Each corner of our rover has an upright steering motor on a bracket. I need the piece between them; sixteen a year.

Zero is the top of the bracket's floor, on the steering axis. The floor is 4.5 mm thick with a 21 mm hole, and four M2 threads on a 28 mm circle, on the diagonals. A wall stands 17 mm behind the axis, and ribs 19 mm to either side. The motor is 16 mm across. It has a 7 mm pilot, 1.5 mm long, and two M2 threads on a 13 mm circle. Its face must stand 3.0 mm above zero, because that sets the reducer's rotor in its place. The rotor hangs on the shaft and goes down through the 21 mm hole with the motor. Its 8.3 mm hub ends 1.4 mm below zero. Torque on the motor's case is only 0.07 N m. Motor and reducer must share one axis.

Concentricity decides the process: turned from 6061, the spigot, the pilot bore and the seat can share one axis. The spigot is 20.98 mm, for the bracket's 21 mm hole, and 1.8 mm long. The motor's pilot enters a 7 mm bore.

The disc is 33 mm across, which clears the wall behind by 0.5 mm. It is 2 mm thick, and a 21 mm collar raises the motor's seat to the 3.0 mm asked. The collar leaves room round it for the heads of the four M2 screws.

The motor's own two screws come from below, before the unit goes in. Their heads sit in a 17.5 mm recess inside the spigot. There they pass the rotor's hub with 0.45 mm to spare, since they start 4.6 mm from the axis and the hub ends at 4.15.

With 0.07 N m to hold, M2 screws are ample.

CAD program (build123d, mm):

```python
"""Motor flange.  Z is the steering axis, upward; the brief's zero, the top of the bracket's floor, is z = 22 here."""

import math
from dataclasses import dataclass
from build123d import *

UP, DOWN = (0, 0, 1), (0, 0, -1)
BELOW = (Align.CENTER, Align.CENTER, Align.MAX)
PITCH = {2: 0.4, 2.5: 0.45, 3: 0.5, 4: 0.7}  # ISO metric coarse
CLEAR = {2: 2.2, 2.5: 2.7, 3: 3.4, 4: 4.5}
RUN_OUT = 3  # pitches of core hole under a blind thread
RING_EDGE = 0.3


@dataclass(frozen=True)
class Holes:
    """Like holes: their mouths, the way the drill goes, diameter and depth; "plain", "tap" or "ream"; a counterbore or countersink."""

    at: list
    way: tuple
    d: float
    depth: float
    kind: str = "plain"
    through: bool = True
    counterbore: tuple = None
    countersink: float = None

    def places(self, lift=0):
        return [Plane(Vector(p) - Vector(self.way) * lift, z_dir=-Vector(self.way)).location for p in self.at]


def cut(*sets):
    """Takes the holes out of the part being built."""
    for h in sets:
        with Locations(*h.places()):
            if h.kind == "tap" and not h.through:
                Cylinder((h.d - PITCH[h.d]) / 2, h.depth + RUN_OUT * PITCH[h.d], align=BELOW, mode=Mode.SUBTRACT)
            Cylinder(h.d / 2, h.depth, align=BELOW, mode=Mode.SUBTRACT)
            if h.counterbore:
                Cylinder(h.counterbore[0] / 2, h.counterbore[1], align=BELOW, mode=Mode.SUBTRACT)
            if h.countersink:
                Cone(h.d / 2, h.countersink / 2, (h.countersink - h.d) / 2, align=BELOW, mode=Mode.SUBTRACT)


def polar(r, angle):
    return r * math.cos(math.radians(angle)), r * math.sin(math.radians(angle))


def bolt_circle(d, count, z, start=0):
    return [(*polar(d / 2, start + 360 * k / count), z) for k in range(count)]


def turned(profile):
    """Revolves a list of (diameter, z) about Z into the part being built."""
    with BuildSketch(Plane.XZ) as section:
        Polygon(*[(d / 2, z) for d, z in profile], align=None)
    revolve(section.sketch, axis=Axis.Z)


@dataclass(frozen=True)
class StrainWave:
    """Catalogue sizes of a cup component set; z = 0 is the circular spline's face on the cup's side."""

    od: float
    width: float
    pcd: float
    hole: float
    teeth_d: float
    cup_d: float
    cup_length: float
    wall: float
    boss_d: float
    boss_t: float
    bore: float
    boss_pcd: float
    boss_hole: float
    hub_d: float
    hub_top: float
    set_z: float
    shaft: float


@dataclass(frozen=True)
class GearMotor:
    """Catalogue sizes of a planetary gear motor; z = 0 is its flange, the shaft points down.  The shaft is ordered with a shoulder, and a groove for an E-clip (groove, outside, thickness)."""

    d: float
    head: float
    motor: float
    encoder: float
    pilot: float
    pcd: float
    screws: int
    shaft: float
    shoulder: float
    clip: tuple

    @property
    def length(self):
        return self.head + self.motor + self.encoder


WAVE_8 = StrainWave(30, 4, 25.5, 2.2, 20.35, 20.2, 15, 0.3, 12.5, 1.7, 5, 9, 2.2, 8.3, 7.1, 5.55, 3)
STEER_MOTOR = GearMotor(16, 19, 33, 7, 7, 13, 2, 3, 4.4, (2.3, 6, 0.6))
FIT = 0.02  # comes off each spigot
BRACKET_FLOOR = 22
CEILING = 17.5  # the circular spline is screwed up against it
STEER_SEAT = CEILING - WAVE_8.width
MOTOR_SEAT = STEER_SEAT + WAVE_8.hub_top + STEER_MOTOR.shoulder
GENERATOR_WAY = 21  # the wave generator goes in through the floor, when the two splines are in mesh
COLLAR_D, MOUNT_D, MOUNT_T, MOUNT_SPIGOT_L, MOUNT_ROOM_D, MOUNT_PCD = 21, 33, 2, 1.8, 17.5, 28  # the motor's flange
MOUNT_HOLES = Holes(bolt_circle(MOUNT_PCD, 4, BRACKET_FLOOR + MOUNT_T, 45), DOWN, CLEAR[2], MOUNT_T)
MOUNT_MOTOR_HOLES = Holes(bolt_circle(STEER_MOTOR.pcd, STEER_MOTOR.screws, BRACKET_FLOOR), UP, CLEAR[2], MOTOR_SEAT - BRACKET_FLOOR)
MOUNT_LOW, MOUNT_TOP = BRACKET_FLOOR - MOUNT_SPIGOT_L, BRACKET_FLOOR + MOUNT_T
MOUNT_OUTSIDE = [(GENERATOR_WAY - FIT - 2 * RING_EDGE, MOUNT_LOW), (GENERATOR_WAY - FIT, MOUNT_LOW + RING_EDGE), (GENERATOR_WAY - FIT, BRACKET_FLOOR), (MOUNT_D, BRACKET_FLOOR), (MOUNT_D, MOUNT_TOP),
                 (COLLAR_D, MOUNT_TOP), (COLLAR_D, MOTOR_SEAT)]
MOUNT_INSIDE = [(STEER_MOTOR.pilot + 2 * RING_EDGE, MOTOR_SEAT), (STEER_MOTOR.pilot, MOTOR_SEAT - RING_EDGE), (STEER_MOTOR.pilot, BRACKET_FLOOR), (MOUNT_ROOM_D, BRACKET_FLOOR), (MOUNT_ROOM_D, MOUNT_LOW)]

with BuildPart() as flange:
    turned(MOUNT_OUTSIDE + MOUNT_INSIDE)
    cut(MOUNT_HOLES, MOUNT_MOTOR_HOLES)

result = flange.part
```
